This is the frame inside a benchtop water purifier. It carries the works and the plastic housing. Positions in mm: x from the middle, y back from the housing's front face, z up from the bench.
- Floor top at z 14: pump at (−5, 90), valves at (−68, 160) and (48, 160), reducer at (−68, 50), and a tray with two 1 kg cartridges at y −44.5.
- Rear wall's front face at y 212, given as (x, z): manifold (0, 200), UV chamber (82, 338), ballast (41, 300), board (−68, 295), two rods (±60, 366), and a 48 high, 24 wide hose passage (0, 366).
- Water ports 16 across at x −68 and 48 reach y 204. A 12 mm power socket sits at x −22. All are at z 36.
- The frame may reach back to y 215, the housing's rear edge.
- Housing: held at (±95.5, 32) on its 3 mm front wall; 228 wide inside at the rear.
- Leaning on the outlet pulls the rods up with 62 N together.
- Leaks will wet it.
- 2,000 a year.

Floor and rear wall have to hold everything in line, so I make them from one piece: 2 mm stainless 304, laser cut and folded five times. It needs no coating against leaks, and at 2,000 a year a moved hole costs no tool.

The floor stops at y 190, rises to a ledge at z 56.5 and runs back to the rear wall. The ports pass through this riser and end 10 mm inside the rear face, so they stay clear of the wall behind.

The step puts the rods' 62 N 24 mm behind the riser, which makes 1.5 N·m. Across the row of port holes 164 mm of sheet remains: 1,490/(164 × 2²/6) = 14 MPa.

Two tabs fold up at the front to meet the housing's wall. A 3 mm slot beside each lets it bend without tearing the floor. Their 5.4 mm holes take pressed-in nuts, because no spanner reaches behind them once the housing is on.

The rear wall is 226 mm at its widest, 1 mm clear of the housing on each side.

CAD program (build123d, mm):

```python
"""Chassis."""

import math
from functools import cache
from build123d import *

Y = Vector(0, 1, 0)
Z = Vector(0, 0, 1)
SIDES = (-1, 1)
WALL = 3
HALF, TOP, CROWN = (114.5, 115.75, 117), (392, 407, 415), (35, 50, 58)
CROWN_RISE = 6
SHOULDER_R = 44
BELLY_Z = 245
BELLY = 9600
BEAM_Z = 366
SHEET, FLOOR_Z, FLOOR_HALF, RISER_Y, LEDGE_Z, REAR_Y = 2, 12, 105, 190, 56.5, 214
DECK, BACK = FLOOR_Z + SHEET, REAR_Y - SHEET
NOSE_HALF, NOSE_Y, TAB_Z, TAB_TOP = 84, -80, 32, 50
TABS, BARS, BEAM_SCREWS = ([(s * x, z) for s in SIDES] for x, z in ((95.5, TAB_Z), (60, BEAM_Z), (40, BEAM_Z)))
FRONT_FEET, REAR_FEET = [(s * 74, -50) for s in SIDES], [(s * 92, 168) for s in SIDES]
PORT_Z, FEED_X, RINSE_X, SOCKET_X, VALVE_Y = 36, -68, 48, -22, 160
REDUCER_AT, PUMP_AT, LEAK_AT = (FEED_X, 50), (-5, 90), (10, 158)
PUMP_FEET = [(s * 33, t * 25) for s in SIDES for t in SIDES]
MANIFOLD_Z = 170
MANIFOLD_SCREWS = (12, 48)
BOARD = (80, 110)
BOARD_AT = (-68, 295)
BOARD_HOLES = [(s * (BOARD[0] / 2 - 4.5), t * (BOARD[1] / 2 - 4.5)) for s in SIDES for t in SIDES]
GUARD_Z = (232, 355)
GUARD_SCREWS = [(x, GUARD_Z[1] + 3) for x in (-85, -40)]
BALLAST_AT = (41, 300)
BALLAST_SCREWS = (-35, 35)
HOOD_Z = 398
HOOD_EARS = [(s * 26, 372) for s in SIDES]
UV_X = 82
UV_Z = 338
UV_SCREWS = (-9, 9)


def slope(degrees):
    return math.tan(math.radians(degrees))


def peg(at, way, d, length, draft=0):
    """A round peg or hole, which narrows by its draft."""
    plane = Plane(at, z_dir=way)
    return Solid.make_cone(d / 2, d / 2 - length * slope(draft), length, plane) if draft else Solid.make_cylinder(d / 2, length, plane)


def flank(half, z):
    """The sides bow out a little."""
    return half - (z - BELLY_Z) ** 2 / BELLY


def rear_outline():
    """The rear wall's right edge, 1 inside the housing: x, z, and the radius of the arc that ends there."""
    half, eave, r = HALF[2] - WALL - 1, TOP[2] - CROWN_RISE - WALL - 2.5, SHOULDER_R - 2
    low, high = (round(flank(half, z), 1) for z in (70, eave - r))
    return [(FLOOR_HALF, 66, 0), (low, 70, 0), (high, eave - r, BELLY / 2), (high - r, eave, r), (CROWN[2] + 4, eave, 0), (CROWN[2] - 2, TOP[2] - WALL - 2, 0)]


PUMP_HOLES = [(PUMP_AT[0] + x, PUMP_AT[1] + y) for x, y in PUMP_FEET]
FLOOR_SCREWS = [*[(x + s * 9, y) for x, y in ((FEED_X, VALVE_Y), (RINSE_X, VALVE_Y), REDUCER_AT) for s in SIDES], LEAK_AT]
WALL_SCREWS = [*[(0, MANIFOLD_Z + z) for z in MANIFOLD_SCREWS], *[(UV_X + x, UV_Z) for x in UV_SCREWS], *[(BALLAST_AT[0], BALLAST_AT[1] + z) for z in BALLAST_SCREWS], *BARS]
STANDOFFS = [(BOARD_AT[0] + x, BOARD_AT[1] + z) for x, z in BOARD_HOLES]
FLOOR_HOLES = [*[(*p, 4.5) for p in PUMP_HOLES + FLOOR_SCREWS + FRONT_FEET], *[(*p, 5.4) for p in REAR_FEET]]
RISER_HOLES = [(FEED_X, PORT_Z, 17), (RINSE_X, PORT_Z, 17), (SOCKET_X, PORT_Z, 12.2)]
WALL_HOLES = [*[(*p, 4.5) for p in WALL_SCREWS + GUARD_SCREWS], *[(*p, 4.2) for p in STANDOFFS], *[(*p, 5.4) for p in HOOD_EARS]]
HOSE_SLOT, VENTS, VENT = (0, HOOD_Z - 32, 48, 24), [(x, z) for x in (-72, 72) for z in (78, 384, 392)], (34, 3)
RELIEF, RELIEF_Y, NOSE_R = 3, 8, 35


@cache
def make_chassis():
    with BuildPart() as chassis:
        with BuildSketch(Plane.YZ) as side:  # floor, riser, ledge and rear wall
            path = [(NOSE_Y, FLOOR_Z), (RISER_Y, FLOOR_Z), (RISER_Y, LEDGE_Z - SHEET), (REAR_Y, LEDGE_Z - SHEET), (REAR_Y, 420),
                    (BACK, 420), (BACK, LEDGE_Z), (RISER_Y - SHEET, LEDGE_Z), (RISER_Y - SHEET, DECK), (NOSE_Y, DECK)]
            Polygon(*path, align=None)
            for r, corners in ((2 * SHEET, (1, 3, 7)), (SHEET, (2, 6, 8))):
                fillet([side.vertices().sort_by_distance((*path[k], 0))[0] for k in corners], r)
        extrude(amount=120, both=True)
        with BuildSketch(Plane.XZ):
            with BuildLine() as edge:
                corners = [(0, 0, 0), (FLOOR_HALF, 0, 0), *rear_outline(), (0, rear_outline()[-1][1], 0)]
                for a, (x, z, r) in zip(corners, corners[1:]):
                    RadiusArc(a[:2], (x, z), -r) if r else Line(a[:2], (x, z))
                mirror(edge.edges(), Plane.YZ)
            make_face()
        extrude(amount=250, both=True, mode=Mode.INTERSECT)
        with BuildSketch() as plan:
            edge = [(NOSE_HALF, NOSE_Y), (NOSE_HALF, RELIEF_Y), (NOSE_HALF + RELIEF, RELIEF_Y), (NOSE_HALF + RELIEF, WALL + 2 * SHEET),
                    (FLOOR_HALF, WALL + 2 * SHEET), (FLOOR_HALF, RISER_Y + 10), (120, RISER_Y + 10), (120, 250)]
            Polygon(*edge, *[(-x, y) for x, y in edge[::-1]], align=None)
            fillet(plan.vertices().group_by(Axis.Y)[0], NOSE_R)
            with Locations(*[(s * (NOSE_HALF + RELIEF / 2), RELIEF_Y) for s in SIDES]):
                Circle(RELIEF / 2, mode=Mode.SUBTRACT)
        extrude(amount=450, mode=Mode.INTERSECT)
        for x in (-FLOOR_HALF, NOSE_HALF + RELIEF):  # tabs for the housing
            with BuildSketch(Plane.YZ.offset(x)) as tab:
                path = [(WALL, FLOOR_Z), (RELIEF_Y, FLOOR_Z), (RELIEF_Y, DECK), (WALL + SHEET, DECK), (WALL + SHEET, TAB_TOP), (WALL, TAB_TOP)]
                Polygon(*path, align=None)
                for r, k in ((2 * SHEET, 0), (SHEET, 3)):
                    fillet(tab.vertices().sort_by_distance((*path[k], 0))[0], r)
            extrude(amount=FLOOR_HALF - NOSE_HALF - RELIEF)
        add([peg((x, y, FLOOR_Z), Z, d, SHEET) for x, y, d in FLOOR_HOLES], mode=Mode.SUBTRACT)
        for y, holes in ((RISER_Y, RISER_HOLES), (REAR_Y, WALL_HOLES), (WALL + SHEET, [(*p, 5.4) for p in TABS])):
            add([peg((x, y, z), -Y, d, SHEET) for x, z, d in holes], mode=Mode.SUBTRACT)
        with BuildSketch(Plane.XZ.offset(-REAR_Y)):
            with Locations(HOSE_SLOT[:2]):
                SlotOverall(*HOSE_SLOT[2:], rotation=90)
            with Locations(*VENTS):
                SlotOverall(*VENT)
        extrude(amount=SHEET, mode=Mode.SUBTRACT)
    return chassis.part


result = make_chassis()
```
